One of two blades on a folding drone propeller that turns anticlockwise seen from above, this piece must give half of 115 N at 6,200 rpm. It swings on an 8 mm pin 30 mm from the rotor's axis, in a wrapped bush 10 mm outside and 12 mm long, with 12 mm of height free between its washers, and when folded it stops against a flat on the hub 15.2 mm from the pin. Neighbouring rotors stand 700 mm apart, and the two blades of a propeller must match in mass moment within 1.5 g mm. It flies in spray and dust, and 3,000 of this hand are needed a year.

A twisted blade in thousands, matched in pairs, suits injection moulding. PA6-GF30 gives it stiffness. The tip runs at 328 mm radius, leaving 44 mm to the next rotor's tips.

The root comes first. A mass moment of about 7,000 g mm pulls with 0.007 kg m x (649 rad/s)² = 2.9 kN. The eye has a 17.5 mm boss, 12 mm high, in a root 30 mm wide and 5.5 mm thick. Beside the 10 mm bore that leaves 159 mm², or about 19 MPa on average and some 60 MPa at the bore's edge.

The melt enters through a skin across the eye, so no weld line crosses the root; the skin is then drilled out and the eye reamed to 10 mm.

Outward, the chord is widest near 90 mm radius, at 55 mm in plan and 16 degrees, and falls to 17 mm and 5 degrees at the tip. The edges keep a 1 mm land where the mould parts. Each blade is moulded 1 mm too long and trimmed to match its partner.

The part in CadQuery (millimetres):

```python
"""Blade anticlockwise. The origin is on the pin's axis, at the middle of the eye's height; x runs out along the blade, z up, and the rotor's axis is at x = -30. The radii in BLADE are from the rotor's axis."""

import math
import cadquery as cq

BLEND = 1
PROP_R = 328
PIVOT_R = 30
HUB_W = 22
HUB_BLOCK = 14.8
ROOT_T, ROOT_BOSS, ROOT_WEB, ROOT_R, ROOT_BORE, BLADE_EDGE = 12, 17.5, 5.5, 15, 10, 1
ROOT_FLAT, ROOT_L, ROOT_TIP = 12, 30, 7  # from the pivot: the root runs out into the blade
BLADE = [(43, 12.5, -12.5, 0, 5.2), (54, 14.5, -16.5, 7, 5), (70, 16.5, -27, 14, 4.7), (90, 18, -37, 16, 4.5), (120, 18, -36, 13.5, 4.3),
         (160, 17, -32, 10.5, 3.9), (215, 15.5, -25.5, 8, 3.2), (272, 13, -17.5, 6, 2.5), (PROP_R, 9.5, -7.5, 5, 1.8)]


def tan(angle):
    return math.tan(math.radians(angle))


def aerofoil(radius, lead, trail, pitch, thick):
    """One section of the blade, with a narrow land on each edge, where the mould parts."""
    def face(share, way):
        spots = []
        for u, full in ((0, 0), (0.04, 0.42), (0.13, 0.78), (0.32, 1), (0.55, 0.84), (0.8, 0.43), (1, 0)):
            y = lead + (trail - lead) * u
            spots.append(cq.Vector(radius - PIVOT_R, y, y * tan(pitch) + way * (BLADE_EDGE / 2 + share * full * (thick - BLADE_EDGE))))
        return spots, cq.Edge.makeSpline(spots, parameters=[0, 0.08, 0.18, 0.36, 0.57, 0.8, 1])
    back = min(0.85, 0.5 + (radius - BLADE[0][0]) / 100)
    (over, top), (under, bottom) = face(back, 1), face(1 - back, -1)
    return cq.Wire.assembleEdges([top, cq.Edge.makeLine(over[-1], under[-1]), bottom, cq.Edge.makeLine(under[0], over[0])])


def blade_rows():
    """Sections at even steps along the blade, on smooth curves through the rows of BLADE."""
    rates = [[(v - u) / (b[0] - a[0]) for u, v in zip(a, b)] for a, b in zip(BLADE, BLADE[1:])]
    slopes = [rates[0], *([2 * p * q / (p + q) if p * q > 0 else 0 for p, q in zip(a, b)] for a, b in zip(rates, rates[1:])), rates[-1]]
    rows = []
    for i in range(21):
        r = BLADE[0][0] + (PROP_R - BLADE[0][0]) * i / 20
        k = max(j for j in range(len(BLADE) - 1) if BLADE[j][0] <= r)
        h = BLADE[k + 1][0] - BLADE[k][0]
        t = (r - BLADE[k][0]) / h
        rows.append([(1 + 2 * t) * (1 - t) ** 2 * a + t * (1 - t) ** 2 * h * p + t * t * (3 - 2 * t) * b + t * t * (t - 1) * h * q for a, b, p, q in zip(BLADE[k], BLADE[k + 1], slopes[k], slopes[k + 1])])
    return rows


def blended(edge):
    """The foot of the boss on both faces of the web, and the web's upper rim round the eye."""
    if edge.geomType() != "CIRCLE":
        return False
    z = edge.Center().z
    return abs(abs(z) - ROOT_WEB / 2) < 0.01 and (z > 0 or 1 < edge.radius() < ROOT_BOSS / 2)


half = PIVOT_R - HUB_BLOCK

# the upper half of the web, thinning towards the blade
slope = (
    cq.Workplane("XZ")
    .polyline([
        (ROOT_FLAT - 10, ROOT_WEB / 2 + 10 * tan(6)),
        (ROOT_FLAT + 20, ROOT_WEB / 2 - 20 * tan(6)),
        (ROOT_FLAT + 20, ROOT_WEB / 2 + 10 * tan(6)),
    ])
    .close()
    .extrude(2 * ROOT_R, both=True)
)
web = (
    cq.Workplane("XY")
    .moveTo(0, ROOT_R)
    .threePointArc((-ROOT_R, 0), (0, -ROOT_R))
    .polyline([
        (HUB_W / 2, -half), (ROOT_FLAT + 4, -half), (ROOT_L, -ROOT_TIP),
        (ROOT_L, ROOT_TIP), (ROOT_FLAT + 4, half), (HUB_W / 2, half),
    ], includeCurrent=True)
    .close()
    .extrude(ROOT_WEB / 2, taper=1)
    .cut(slope)
)
root = web.union(web.mirror("XY"))

for up in (1, -1):
    boss = cq.Solid.makeCone(ROOT_BOSS / 2, (ROOT_BOSS - 0.3) / 2, ROOT_T / 2, cq.Vector(0, 0, 0), cq.Vector(0, 0, up))
    root = root.union(cq.Workplane(obj=boss))
root = root.edges().filter(blended).fillet(BLEND / 2)

blade = cq.Workplane(obj=cq.Solid.makeLoft([aerofoil(*row) for row in blade_rows()]))

result = root.union(blade).cut(cq.Workplane("XY").cylinder(ROOT_T, ROOT_BORE / 2))
```
